To reach the wiring and screws inside a robot's elbow, its casting has an opening that needs a removable, dust-tight cover. The casting is a 127 mm barrel that ends in a half sphere of the same diameter, with a 105 mm socket at right angles for the forearm; the opening is a flat cut at 45°, on the side away from the socket and 14 mm outside the sphere's centre, with three M3 threads, in 12 mm wide lugs flush with the cut, on a 100 mm circle centred over the sphere's centre, at 120° steps from the end next to the socket, and a 3 mm foam gasket to be squeezed to 2 mm. Nothing inside rises above the cut, the cover may stand up to 25 mm above it so that the elbow can fold, and 60 a year are needed.

The outline is part sphere, part barrel, and only 60 are needed a year, so it is laser-sintered in PA12 and painted rather than moulded.

The skin carries on the elbow's own surface, so no ledge catches spatter. A full dome would stand 49.5 mm above the cut. A flat crown ends it at 16 mm instead, within the 25 mm allowed, and nothing inside needs the height. Skin and crown are 2.5 mm thick, but at the crown's edge each screw's well leaves 1.7 mm of skin. A crown at 18 mm would leave only 0.7 mm there, which is thin for a sintered wall and would chip.

Three bosses of 11 mm take the screws. Each ends in a foot, 9 mm across and 2 mm high, which stands on the casting and sets the gasket at 2 mm however hard the screw is turned. The heads sit in 8 mm wells, 11 mm deep, over a 5 mm floor, so short screws will do and nothing stands proud of the crown. The screw holes lie inside the gasket's ring, so a 7 mm nylon washer under each head seals them.

CAD program (build123d, mm):

```python
"""Elbow lid. Built where it sits on the elbow: the elbow's own skin, ended by a flat crown.

The origin lies on the barrel's axis, 58 below the sphere's centre; z runs toward the round end, x toward the socket, and the cut faces -x and +z.
"""

import functools
from math import cos, radians, sin
from build123d import *

UP = (Align.CENTER, Align.CENTER, Align.MIN)
PX = (1, 0, 0)
PZ = (0, 0, 1)
CLEAR = {3: 3.4, 4: 4.5, 5: 5.5, 6: 6.6, 8: 9, 12: 14}
ELBOW_D = 127
ELBOW_Z = 58
ELBOW_X = 90
ELBOW_PORT = 105
ELBOW_SOCKET = 30
ELBOW_BLEND = 5
LID_AT = 14
LID_H = 16  # leaves 1.7 mm of skin outside the screws' wells, at the crown's edge
LID_FLOOR = 5
LID_PCD = 100
CAP_WALL = 2.5
CAP_BOSS = 11
CAP_WELL = 8
GASKET_GAP = 2


def polar(r, angle, z=0):
    return (r * cos(radians(angle)), r * sin(radians(angle)), z)


def circle(pcd, angles, z=0):
    return [polar(pcd / 2, a, z) for a in angles]


def facing(point, out):
    """A place whose z points along out."""
    return Plane(point, z_dir=out).location


ELBOW_SEAT = Plane((ELBOW_X - ELBOW_SOCKET, 0, ELBOW_Z), x_dir=PZ, z_dir=PX)
LID_PLANE = Plane(Pos(0, 0, ELBOW_Z) * Rot(0, -45, 0)).offset(LID_AT)
LID_SCREWS = [facing(tuple(LID_PLANE.from_local_coords(p)), tuple(LID_PLANE.z_dir)) for p in circle(LID_PCD, (0, 120, 240))]  # over the casting's threads


@functools.cache
def elbow_body(inset=0, port_inset=0, past=20):
    """A barrel with a round end, blended into the forearm's socket; both run past their faces."""
    r = ELBOW_D / 2 - inset
    with BuildPart() as body:
        with BuildSketch(Plane.XZ):
            with BuildLine():
                Polyline((0, ELBOW_Z + r), (0, -past), (-r, -past), (-r, ELBOW_Z))
                CenterArc((0, ELBOW_Z), r, 90, 90)
            make_face()
        revolve(axis=Axis.Z)
        with BuildSketch(ELBOW_SEAT.offset(ELBOW_SOCKET + past)):
            Circle(ELBOW_PORT / 2 - port_inset)
        extrude(amount=-ELBOW_X - past)
        fillet(body.edges(Select.NEW), ELBOW_BLEND + inset)
    return body.part


with BuildPart() as room:
    add(elbow_body(CAP_WALL, CAP_WALL))
    split(bisect_by=LID_PLANE.offset(LID_H - CAP_WALL), keep=Keep.BOTTOM)
    with Locations(*LID_SCREWS):
        Cylinder(CAP_BOSS / 2, LID_H, align=UP, mode=Mode.SUBTRACT)
with BuildPart() as lid:
    add(elbow_body())
    split(bisect_by=LID_PLANE.offset(GASKET_GAP))
    split(bisect_by=LID_PLANE.offset(LID_H), keep=Keep.BOTTOM)
    add(room.part, mode=Mode.SUBTRACT)
    with Locations(*LID_SCREWS):
        Cylinder(CAP_BOSS / 2 - 1, GASKET_GAP, align=UP)  # feet that set the gasket's squeeze
        with Locations((0, 0, LID_H)):
            CounterBoreHole(CLEAR[3] / 2, CAP_WELL / 2, LID_H - LID_FLOOR, LID_H)

result = lid.part
```
